A roller on a hand lever pushes against the walls of a blade's slot and so skews the blade. Datum: the lever's top face; distances are from the lever's pivot.

1. The roller turns on a rivet with a 4.8 mm shank, 10 mm from the pivot. The rivet's head starts 4.25 mm above the datum.
2. The blade is hardened steel and lies from 2.1 to 4.1 mm above the datum. Its slot is 11.1 mm wide.
3. Round the pivot stand a spigot, 11.1 mm in diameter and 1.8 mm high, and a retaining ring, 12.9 mm in diameter and 0.75 mm high. The roller must touch neither.
4. The blade pushes back with up to 465 N.
5. Lost motion in the slot should stay under 0.5 mm.
6. Light oil, fine dust. Quantity: 20,000 a year.

The roller nearly fills the slot, 10.8 mm in 11.1 mm. That size would foul the spigot, so it stands on a foot. The foot is 6.8 mm across and passes the ring by 0.15 mm. At 2 mm height the roller widens, 0.2 mm above the spigot's top.

It is 4.1 mm high in all, level with the blade's upper face, and a 0.3 mm chamfer leaves about 1.7 mm of height in contact. At 465 N the line contact reaches about 0.418 × √(465 × 210,000/(1.7 × 5.4)) = 1,360 MPa. Soft steel would flatten, so the piece is case hardened.

Cold heading and piercing C10C wire suits such a small stepped ring. The 4.95 mm bore leaves 0.15 mm of play on the rivet. Slot and bore together lose 0.45 mm.

The part in FreeCAD (millimetres):

```python
"""Lateral disc. A roller on the lateral lever; it stands in the iron's slot"""

import FreeCAD as App
import Part
from FreeCAD import Vector

IRON_T = 2
LAT_T = 1.9
LAT_SEAT = -4
DISC_D = 10.8
DISC_BORE = 4.95
DISC_FOOT_D = 6.8
DISC_FOOT = 2
DISC_H = IRON_T - LAT_SEAT - LAT_T

bore, foot, r = DISC_BORE / 2, DISC_FOOT_D / 2, DISC_D / 2
points = [(bore, 0), (foot, 0), (foot, DISC_FOOT), (r, DISC_FOOT), (r, DISC_H - 0.3), (r - 0.3, DISC_H), (bore, DISC_H), (bore, 0)]
profile = Part.Face(Part.makePolygon([Vector(x, 0, z) for x, z in points]))
disc = profile.revolve(Vector(0, 0, 0), Vector(0, 0, 1), 360)

# the inner corner where the foot meets the disc
corner = [
    e for e in disc.Edges
    if isinstance(e.Curve, Part.Circle)
    and abs(e.Curve.Radius - foot) < 1e-6
    and abs(e.Curve.Center.z - DISC_FOOT) < 1e-6
]
disc = disc.makeFillet(0.2, corner)

result = disc
Part.show(result)
```
